- Carries torque from a shock-absorbing coupling to a robot's swinging flipper arm.
- Datum: inboard face of the inner bearing, z outward.
- Bearings 20 x 32 x 7 at z 0 and z 30. A 20 mm lip seal runs at z 39.5 to 44.5.
- Arm: its hub has a 14 mm square socket from z 45.5 to 57.1. A cap outside it is drawn down by an M5 screw into this part.
- Coupling: a steel blade 10 mm thick and 44 mm across reaches from z −32.8 to −7. Elastic pads 25 mm long must lie between it and this part, and the two must still lock if the pads fail.
- A ring magnet, 48 x 52 x 4, turns with this part, centred at z −30.4.
- A fixed housing of 53 mm bore surrounds everything inboard of z −1.5.
- Torque 92 N m at peak, about 125 N m in a drop. Water reaches the seal.
- 24 a year.

The square is the weak section. At 125 N m a 14 mm square sees about 220 MPa in torsion, more than soft stainless takes without yielding. So I use 420, turned from bar and milled soft, then hardened and ground where the seal, bearings and arm fit. The hard surface also suits the seal's lip.

The square's diagonal is 19.8 mm, just inside the 20 mm journal, so the bearings slide on over it. The seal's lip is tighter than the journal, and the square's sharp corners would cut it. So the seal goes on over a thin, greased sleeve that covers the square and the journal's edge, and the sleeve is then drawn off. A circlip groove behind the outer bearing holds the shaft endways.

Inboard the shaft opens into a cup, 52 mm outside and 45 mm inside, which leaves 0.5 mm to the housing. Two vanes, 8 mm thick, stand in from its wall. The pads sit between vanes and blade, and if they fail, metal meets metal after 46 degrees of free turn either way. The arm still drives then, but with that much slack. The vane roots have generous radii and the pocket's floor a 0.76 mm one, against cracks in the quench. A step on the cup's rim seats the magnet.

The model, in FreeCAD:

```python
"""Flipper shaft. z runs outward from the robot's middle; the brief's z 0, the inboard face of the inner bearing, lies at z = 183 here."""

import math
import FreeCAD as App
import Part
from FreeCAD import Vector

CUP_D, CUP_BORE, CUP_FROM, CUP_FLOOR, CUP_TO, MAGNET_SEAT, MAGNET_T = 52, 45, 150.6, 177, 181, 48, 4
VANE_T = 8
VANE_TIP_R = 9
VANE_ROOT_R = 4.2
SHAFT_BEARING = (20, 32, 7)
SHAFT_BEARING_Z = (183, 213)
SHAFT_SHOULDER_Z = 228.5
SHAFT_SQUARE = 14
PLATE_Z = 234
PLATE_T = 6.35
SLIP = 0.02
METRIC = {2: (0.4, 2.4), 3: (0.5, 3.4), 4: (0.7, 4.5), 5: (0.8, 5.5), 6: (1, 6.6)}
UP = Vector(0, 0, 1)


def half_section(points):
    """The face that is revolved about z, from corners (diameter, z) or (diameter, z, chamfer)."""
    spots, outline = [Vector(p[0] / 2, 0, p[1]) for p in points], []
    for k, p in enumerate(points):
        near = (spots[k - 1], spots[(k + 1) % len(spots)])
        outline += [spots[k] + (n - spots[k]).normalize() * p[2] for n in near] if len(p) > 2 else [spots[k]]
    return Part.Face(Part.makePolygon(outline + [outline[0]]))


def revolved(points):
    return half_section(points).revolve(Vector(0, 0, 0), UP, 360)


def cut_square(shape, across_flats, z0, z1):
    waste = Part.makeCylinder(across_flats, z1 - z0, Vector(0, 0, z0))
    square = Part.makeBox(across_flats, across_flats, z1 - z0, Vector(-across_flats / 2, -across_flats / 2, z0))
    return shape.cut(waste.cut(square))


def tapped_hole(shape, at, size, depth):
    """A blind thread; the drill goes three pitches further."""
    core, floor = size - METRIC[size][0], depth + 3 * METRIC[size][0]
    hole = revolved([(0, 0), (size, 0), (size, -depth), (core, -depth), (core, -floor), (0, -floor - 0.3 * core)])
    return shape.cut(hole.translated(at))


def cup_pocket():
    """The flipper shaft's bore, into which two vanes stand."""
    bore_r, side = CUP_BORE / 2, VANE_T / 2
    tip_y = VANE_TIP_R + side  # centre of the vane's round tip
    # centre of the root fillet, its end on the bore and its middle
    root_x = side + VANE_ROOT_R
    root_y = math.sqrt((bore_r - VANE_ROOT_R) ** 2 - root_x ** 2)
    angle = math.atan2(root_y, root_x)
    end_x, end_y = bore_r * math.cos(angle), bore_r * math.sin(angle)
    middle = (angle + math.pi) / 2
    mid_x, mid_y = root_x + VANE_ROOT_R * math.cos(middle), root_y + VANE_ROOT_R * math.sin(middle)

    edges = []
    for s in (1, -1):
        def at(x, y):
            return Vector(s * x, s * y, 0)

        edges += [
            Part.Arc(at(end_x, end_y), at(bore_r, 0), at(end_x, -end_y)).toShape(),
            Part.Arc(at(end_x, -end_y), at(mid_x, -mid_y), at(side, -root_y)).toShape(),
            Part.LineSegment(at(side, -root_y), at(side, -tip_y)).toShape(),
            Part.Arc(at(side, -tip_y), at(0, -VANE_TIP_R), at(-side, -tip_y)).toShape(),
            Part.LineSegment(at(-side, -tip_y), at(-side, -root_y)).toShape(),
            Part.Arc(at(-side, -root_y), at(-mid_x, -mid_y), at(-end_x, -end_y)).toShape(),
        ]
    return Part.Face(Part.Wire(edges))


SHAFT_CLIP_Z, SHAFT_END, JOURNAL, POCKET_FLOOR_R = SHAFT_BEARING_Z[1] + SHAFT_BEARING[2], PLATE_Z + PLATE_T - 0.3, SHAFT_BEARING[0] - SLIP, 0.76
FLIPPER_SHAFT = [(0, CUP_FROM), (MAGNET_SEAT, CUP_FROM, 0.5), (MAGNET_SEAT, CUP_FROM + MAGNET_T), (CUP_D, CUP_FROM + MAGNET_T), (CUP_D, CUP_TO, 1), (23, CUP_TO), (23, SHAFT_BEARING_Z[0]), (JOURNAL, SHAFT_BEARING_Z[0]),
                 (JOURNAL, SHAFT_CLIP_Z), (19, SHAFT_CLIP_Z), (19, SHAFT_CLIP_Z + 1.3), (JOURNAL, SHAFT_CLIP_Z + 1.3), (JOURNAL, SHAFT_END, 0.5), (0, SHAFT_END)]  # groove for a circlip DIN 471 20 x 1.2


def make_flipper_shaft():  # hardened; ground where the seal runs and the bearings and the flipper's hub slide on
    shaft = revolved(FLIPPER_SHAFT)
    pocket = cup_pocket().translated(Vector(0, 0, CUP_FROM))
    shaft = shaft.cut(pocket.extrude(UP * (CUP_FLOOR - CUP_FROM)))
    floor_edges = [e for e in shaft.Edges if all(abs(v.Z - CUP_FLOOR) < 1e-4 for v in e.Vertexes)]
    shaft = shaft.makeFillet(POCKET_FLOOR_R, floor_edges)  # against cracks in the quench
    shaft = cut_square(shaft, SHAFT_SQUARE - SLIP, SHAFT_SHOULDER_Z, SHAFT_END)
    return tapped_hole(shaft, Vector(0, 0, SHAFT_END), 5, 11)


result = make_flipper_shaft()
Part.show(result)
```
